- Holds the upper bearing of a reaction wheel and closes its motor tower.
- Datum: the tower's top face, z = 0, on the axis.
- Tower: 49 mm outside, 40.05 mm bore, four M2 threads on a 44.6 mm circle.
- Bearing: 16 mm outside diameter, 5 mm wide, from z = -1 to 4. Its outer ring must be free to slide along the axis. A wave washer, 15.6 mm outside and 12.8 mm inside, sits on it, 0.9 mm high when it gives 20 N.
- A 10.4 mm spacer turns with the shaft above the bearing.
- The flywheel's underside passes at z = 7.5, at up to 5,000 rpm.
- The bearing takes about 40 N sideways at 10 g.
- Yearly need: 150.

The bearing's axis depends on this part, so its bore and the spigot that centres it in the tower are turned in one setting, from 6061. The spigot is 40 mm across and 2 mm deep.

The bore is 16.025 mm. That is loose enough for the outer ring to slide under the washer's 20 N, and close enough to hold the shaft. It surrounds the bearing's full width.

The roof over the washer lies at z = 4.9, which sets the washer to its 0.9 mm. A lip 1.5 mm thick with a 12 mm hole holds the washer and clears the turning spacer by 0.8 mm. The top ends at 6.4 mm, 1.1 mm under the flywheel.

Only the hub is that tall. The flange round it is 3 mm thick and takes the four M2 screws, with 1 mm of metal outside their holes.

The part in build123d (millimetres):

```python
"""Wheel cap. The upper bearing slides in it, under the wave washer."""

import math
from build123d import *

TOWER_D = 49
TOWER_H = 30
CAP_T = 3
CAP_SCREW_R = 22.3
SMALL_BEARING, BEARING_Z, WAVE_H = (8, 16, 5), (3, 29), 0.9
STATOR_D = 40
CLEAR = {2: 2.4, 2.5: 2.9, 3: 3.4, 4: 4.5, 5: 5.5}
LEAD_IN = 0.4
BOND = 0.05
CUT = Mode.SUBTRACT
UP = (Align.CENTER, Align.CENTER, Align.MIN)
MIDDLE = [(0, 0)]


def polar(r, angle, across=0):
    c, s = math.cos(math.radians(angle)), math.sin(math.radians(angle))
    return r * c - across * s, r * s + across * c


def around(r, count, start=0, at=(0, 0)):
    return [(at[0] + x, at[1] + y) for x, y in (polar(r, start + 360 * k / count) for k in range(count))]


def above(z, points=MIDDLE):
    return [Pos(x, y, z) for x, y in points]


def disc(d, z0, z1, points=MIDDLE, mode=Mode.ADD):
    with Locations(*above(z0, points)):
        Cylinder(d / 2, z1 - z0, align=UP, mode=mode)


def turned(*profile, mode=Mode.ADD):
    """Revolves (radius, z) corners about z; a third number chamfers that corner."""
    points = []
    for k, (r, z, *size) in enumerate(profile):
        here = Vector(r, z)
        points += [here + (Vector(*near[:2]) - here).normalized() * size[0] for near in (profile[k - 1], profile[(k + 1) % len(profile)])] if size else [here]
    with BuildSketch(Plane.XZ) as section:
        outline(points)
    revolve(section.sketch, Axis.Z, mode=mode)


def outline(points, mode=Mode.ADD):
    face = Face(Wire.make_polygon([Vector(p) for p in points]))
    add(face if face.normal_at().Z > 0 else -face, mode=mode)


CAP_SCREWS = around(CAP_SCREW_R, 4, 45)

seat, roof = (SMALL_BEARING[1] + BOND / 2) / 2, BEARING_Z[1] + SMALL_BEARING[2] + WAVE_H - TOWER_H
with BuildPart() as cap:
    turned((seat, -2, LEAD_IN), (STATOR_D / 2, -2, LEAD_IN), (STATOR_D / 2, 0), (TOWER_D / 2, 0), (TOWER_D / 2, CAP_T, 0.3), (seat + 3, CAP_T), (seat + 3, roof + 1.5, 0.5),
           (seat - 2, roof + 1.5), (seat - 2, roof), (seat, roof))
    disc(CLEAR[2], 0, CAP_T, CAP_SCREWS, CUT)

result = cap.part
```
